Each side of our tracked robot has an upper and a lower rail, and one part must serve as both. Measure along the rail from the front cross-beam screw on the left side.

- Both rails: M4 screws into the cross beams at 0 and 16 mm to the rear. The right side is the left one turned half a turn, except that these screws lie 8 mm nearer to its motor. The cross beams' end faces are flat.
- Upper rail: a motor plate on its inner side, held by M4 screws 40 and 56 mm to the front.
- Lower rail: a 4 mm idler axle 64 mm to the rear. It must slide 8 mm each way to fit and tighten the track, and be clamped anywhere in that travel.

The wheels' inner faces run 14 mm outside the cross beams' ends, and screw heads 2.2 mm high must pass between. A hand on the robot can load the axle with 50 N upward; the track pulls it with 14 N. Pupils add their own parts on an 8 mm grid. 4,000 a year.

One rail does both jobs if it has grid holes at one end and a slot at the other. It is 116 mm long, with eleven 4.2 mm holes at 8 mm steps, then a slot of the same width whose end centres lie 16 mm apart. That gives the axle its 8 mm each way.

The section is an 8 x 8 mm channel in 6063-T6, extruded, sawn, drilled, slotted and anodised. The channel is 4.4 mm wide, so M4 screws pass along its middle, and 5.5 mm deep, so drill and cutter go through only a 2.5 mm web. The 1.8 mm flanges beside it give the axle's clamping something to bear on.

With the axle fully out, it stands 64 mm from the nearest cross-beam screw on the right side, the worse of the two. The bending stress there, at a hole, is 50 x 64 / 71.7 = 45 MPa, far below yield.

CAD program (build123d, mm):

```python
"""Side beam. x = 0 is the middle of its length, and +x points to the motor's end; y = 0 is the inner face, where the channel opens.

The front cross-beam screw on the left side is at x = -4 in the upper rail and at x = 20 in the lower one.
"""

from build123d import *

GRID = 8
HOLE = 4.2  # clearance for M4
BEAM, BEAM_L, BEAM_HOLES, BEAM_END = 8, 116, 11, 6  # the end: beyond the first hole, and beyond the slot
TAKE_UP = GRID
FIRST_HOLE_X, SLOT_X = BEAM_L / 2 - BEAM_END, BEAM_END + TAKE_UP - BEAM_L / 2
CHANNEL_W, CHANNEL_DEPTH = 4.4, 5.5
SIDE_SECTION = [(0, -BEAM / 2), (BEAM, -BEAM / 2), (BEAM, BEAM / 2), (0, BEAM / 2), (0, CHANNEL_W / 2),
                (CHANNEL_DEPTH, CHANNEL_W / 2), (CHANNEL_DEPTH, -CHANNEL_W / 2), (0, -CHANNEL_W / 2)]
SIDE_HOLES = [(FIRST_HOLE_X - k * GRID, 0) for k in range(BEAM_HOLES)]


def idler_slot():
    with BuildSketch() as slot:
        with Locations((SLOT_X, 0)):
            SlotCenterToCenter(2 * TAKE_UP, HOLE)
    return slot.sketch


slot = idler_slot()
with BuildPart() as beam:
    with BuildSketch(Plane.YZ):
        Polygon(*SIDE_SECTION, align=None)
    extrude(amount=BEAM_L / 2, both=True)
    with BuildSketch(Plane.XZ):
        with Locations(*SIDE_HOLES):
            Circle(HOLE / 2)
        add(slot)
    extrude(amount=-BEAM, mode=Mode.SUBTRACT)

result = beam.part
```
